A fan with an aluminium ring must join a plastic filter housing in a cabinet door; this part is the link. Datum: fan axis and the door's outer face, z inward, mm.
- Housing rim at z = 32.6. Sprung hooks 9.5 wide at ±23 from the middle of the top, left and right sides; their undersides, at z = 35.7, reach in to 139.9 from the axis. Two plain fixed rests are at the bottom.
- Pegs 7.2 x 15.4 on the diagonals at radius 180.2; one is a 9 wide fork.
- Two screws, heads 6.6 across, at (±85, 140).
- Fan ring's face at z = 38, inlet radius 137. Four M4 bolts on the diagonals at radius 147.5, each in a metal spacer 8 across from z = 33 to 38. A washer 12 across under each head, at z = 33, holds the part on the spacer.
- It passes a 291 square cut-out and carries 40 N, at -15 to +55 °C.
- 20,000 a year.

The part is a flat plate with a big hole, so stiffness comes from its edge. I mould it in ABS V0 as a 2.4 mm plate, 287 mm square, with a skirt that reaches back to the housing's rim. Beside the 274 mm air opening the plate narrows to about 3 mm at the notches, and the skirt behind it stiffens that strip.

Notches in each side have a ledge at z = 35.6; the hooks snap over three sides, and the lower one sits on the rests. Four windows of 9.8 x 15.8 mm drop over the pegs and locate the plate.

The spacers take the bolts' preload, so the plastic can't creep and loosen them. Their holes leave 0.25 to 0.3 mm all round. ABS and aluminium differ by about 147.5 x 60e-6 x 35 = 0.31 mm over 35 K, which this play roughly takes up. The screw seats are sunk to z = 35.

CAD program (CadQuery, mm):

```python
"""Carrier."""

from math import radians, tan
import cadquery as cq

DRAFT = 1
WALL = 2
BODY_END = 32.6
HOOK_AT = 23
HOOK_Y = 141
HOOK_BARB = 1.1
HOOK_PLAY = 0.3
SCREW_EDGE, SCREW_AT = 140, 85
DIAMOND_R, DIAMOND = 179, (9.8, 15.8)
CARRIER, CARRIER_T, CARRIER_BORE, RECESS_Z = 287, 2.4, 137, 35
SPACER_D, SPACER_L = 8, 5  # takes the bolt's preload off the plastic
RING_Z = 38
SPACER_Z = RING_Z - SPACER_L
BOLT_R = 147.5


def level(z):
    return cq.Workplane("XY", origin=(0, 0, z))


def octagon(size, corner):
    h = size / 2
    k = h - corner
    return [(h, -k), (h, k), (k, h), (-k, h), (-h, k), (-h, -k), (-k, -h), (k, -h)]


def pin(d, z0, z1, draft=DRAFT):
    """A round boss or core pin of that diameter at z0, which narrows toward z1."""
    end = d / 2 - abs(z1 - z0) * tan(radians(draft))
    return (
        cq.Workplane("XZ")
        .polyline([(0, z0), (d / 2, z0), (end, z1), (0, z1)])
        .close()
        .revolve(360, (0, 0, 0), (0, 1, 0))
    )


def on_sides(*points):
    """The given places on each of the four sides."""
    return [
        cq.Location((0, 0, 0), (0, 0, 1), 90 * side) * cq.Location(cq.Vector(*point))
        for side in range(4)
        for point in points
    ]


CARRIER_SCREWS = on_sides((SCREW_EDGE, -SCREW_AT), (SCREW_EDGE, SCREW_AT))
CARRIER_NOTCHES = on_sides((CARRIER / 2, 4.5 - HOOK_AT), (CARRIER / 2, HOOK_AT - 4.5))


def notches(points, z0, z1):
    notch = level(z0).polyline(points).close().extrude(z1 - z0).val()
    return cq.Workplane("XY").pushPoints(CARRIER_NOTCHES).eachpoint(lambda loc: notch.moved(loc))


def at_bolts(tool):
    shape = tool.val()
    return cq.Workplane("XY").polarArray(BOLT_R, 45, 360, 4).eachpoint(lambda loc: shape.moved(loc))


def carrier_hollow():
    """The room behind the plate, inside its skirt."""
    under = RING_Z - CARRIER_T
    height = under - BODY_END
    return (
        level(BODY_END)
        .polyline(octagon(CARRIER - 2 * WALL, 2))
        .close()
        .extrude(height)
        .cut(notches([(1, -17.5), (1, 17.5), (-5.2, 9), (-5.2, -9)], BODY_END, under))
        .cut(level(BODY_END).pushPoints(CARRIER_SCREWS).circle(6.8).extrude(height))
        .cut(
            level(BODY_END)
            .polarArray(DIAMOND_R, 45, 360, 4)
            .rect(DIAMOND[0] + 3.2, DIAMOND[1] + 3.2)
            .extrude(height)
        )
    )


def make_carrier():
    under, ledge = RING_Z - CARRIER_T, HOOK_Y - HOOK_PLAY - CARRIER / 2
    carrier = (
        level(BODY_END)
        .polyline(octagon(CARRIER, 3))
        .close()
        .extrude(RING_Z - BODY_END, taper=DRAFT)
        .cut(carrier_hollow())
        .cut(level(0).circle(CARRIER_BORE).extrude(2 * RING_Z))
    )

    # notches with a ledge for the hooks
    barb = ledge - HOOK_BARB
    carrier = carrier.cut(
        notches([(1, -15), (1, 15), (barb, 9.3), (barb, -9.3)], under, RING_Z)
    ).cut(notches([(1, -15), (1, 15), (ledge, 10), (ledge, -10)], BODY_END, under))

    # sunk screw seats
    seats = on_sides((SCREW_EDGE + 4, -SCREW_AT), (SCREW_EDGE + 4, SCREW_AT))
    carrier = carrier.cut(
        level(RECESS_Z).pushPoints(seats).slot2D(8 + 9.6, 9.6).extrude(RING_Z - RECESS_Z)
    ).cut(level(0).pushPoints(CARRIER_SCREWS).circle(1.9).extrude(2 * RING_Z))

    # diamond windows that sit on the housing's pegs
    carrier = carrier.cut(
        level(RING_Z)
        .polarArray(DIAMOND_R, 45, 360, 4)
        .rect(*DIAMOND)
        .extrude(BODY_END - RING_Z, taper=DRAFT)
    )

    # bosses round the bolts' spacers, with play for heat
    return carrier.union(at_bolts(pin(13, under, SPACER_Z))).cut(
        at_bolts(pin(SPACER_D + 0.6, RING_Z, SPACER_Z, 0.5))
    )


result = make_carrier()
```
